- Reinforces the mouth of a telescopic boom, above and below, and holds the pads on which the inner tube slides.
- Datum: the middle of the pad pair. The outer tube is 100 mm wide, has a 6 mm wall and ends 60 mm ahead of the datum.
- Two round pads of 44.7 mm, 60 mm apart along the boom, pass through to the inner tube.
- A 15 mm cover backs the pads. Its four M10 x 25 screws stand 80 mm apart along the boom and 72 mm across.
- Side bars, 12 mm thick, lie against the tube's flanks.
- Under the boom, cable trays are welded on 62 mm from the centre line.
- The inner tube presses on the lower cover with an estimated 29 kN.
- 400 a year, used outdoors.

The tube's wall alone is too thin to hold the cover's screws, so a bar is welded on to give them thread. It is 12 mm S355, laser-cut.

A 25 mm screw through the 15 mm cover reaches 10 mm into the bar, one diameter, and stops 2 mm short of the tube. Each screw takes 29 / 4 = 7.3 kN.

Two 45.3 mm holes let the pads through with 0.3 mm to spare all round, so they can be changed from outside. Between the holes 14.7 mm of metal remains.

The bar is 120 mm long, level with the tube's end. Its width of 124 mm covers the tube and both side bars, and brings the lower bar's ends out to where the trays are welded. The same piece serves above and below.

The part in OpenSCAD (millimetres):

```openscad
// Collar top.

$fn = 96;

SIDES = [-1, 1];
OUTER = [160, 100, 6];
COLLAR_L = 120;
COLLAR_T = 12;
COVER_SCREW = [40, 36];
PAD_D = 45;
PAD_PITCH = 60;

PAD_SPOTS = [for (s = SIDES) [s * PAD_PITCH / 2, 0]];
COVER_HOLES = [for (i = SIDES, j = SIDES) [i * COVER_SCREW[0], j * COVER_SCREW[1]]];

module outline() {
    square([COLLAR_L, OUTER[1] + 2 * COLLAR_T], center = true);
}

module holes(spots, d) {
    for (p = spots)
        translate(p)
            circle(d = d);
}

linear_extrude(height = COLLAR_T)
    difference() {
        outline();
        holes(PAD_SPOTS, PAD_D + 0.3);
        holes(COVER_HOLES, 10);
    }
```
